- A spring balancer's rod end sits on a pin between two lugs of a robot arm. This part holds the pin's far end in the inner lug, and clamps the rod end's ball so that it cannot creep on the pin.
- Datum: the ball's face on that side, z = 0, positive toward the lug. The face is a ring from Ø40 to Ø48.
- The lug has a bore of Ø48 from z 5 to z 43.
- The pin is Ø39.96 and ends at z 18. An M16 screw of class 12.9 comes through its middle and ends at z 39. Its head bears on the pin's other end, a flange at the outer lug.
- The ball's other face rests on a shoulder of the pin.
- Load: half of 39 kN, square to the pin. Turning the rod end on its ball takes up to 120 N m.
- Outdoor-grade damp. One per robot, 1,000 a year.

If the lugs were simply drawn together, the clamp would bend them. A separate sleeve that the screw draws along the lug's bore passes the screw's pull straight to the ball.

It is 43 long and 48.04 in diameter, a press fit in the lug, and flush with the lug's outer face. Toward the ball it has a socket of Ø40, 20 deep, so the pin enters 18 and never bottoms. Behind that the M16 thread runs right through, and the screw engages 19 mm of it.

The press fit takes part of the screw's pull, so I count on 70 kN at the ball. Over two faces, at 22 mm radius and 0.15 friction, that holds over 450 N m against the 120. The end ring of 470 mm² then sees 150 MPa, and the pin presses on the socket with 19,500 / (40 × 18) = 27 MPa.

Tempered 42CrMo4 bears both. The part is round, so it is turned from bar, then tapped, and painted only on its outer end and round the 5 mm that stand out of the lug toward the ball, which the damp reaches too. Elsewhere paint would spoil the press fit, or creep under the clamped ring.

The model, in FreeCAD:

```python
"""Link sleeve."""

import FreeCAD as App
import Part
from FreeCAD import Vector

GRIP = 0.04  # on the diameter of a pressed pin, shaft or bearing ring
LEAD = 1  # lead-in chamfers

BALANCER_Y = -195
PIN_DIAMETER = 40
FORK = (-305, -125)
BALL_HALF = 27
LINK_PIN = 48
LINK_SOCKET = 20
LINK_SLEEVE = FORK[1] - BALANCER_Y - BALL_HALF
CLAMP_SCREW = 16


def link_sleeve_profile():
    """z = 0 lies on the ball, and the sleeve runs down from there to z = -43: the brief counts z the other way."""
    a, b, hole = PIN_DIAMETER / 2, (LINK_PIN + GRIP) / 2, CLAMP_SCREW / 2
    return [(hole, -LINK_SLEEVE), (b - LEAD, -LINK_SLEEVE), (b, LEAD - LINK_SLEEVE), (b, -0.3), (b - 0.3, 0), (a + 0.3, 0), (a, -0.3), (a, -LINK_SOCKET), (hole, -LINK_SOCKET)]


points = [Vector(r, 0, z) for r, z in link_sleeve_profile()]
face = Part.Face(Part.makePolygon(points + points[:1]))

result = face.revolve(Vector(0, 0, 0), Vector(0, 0, 1), 360)
Part.show(result)
```
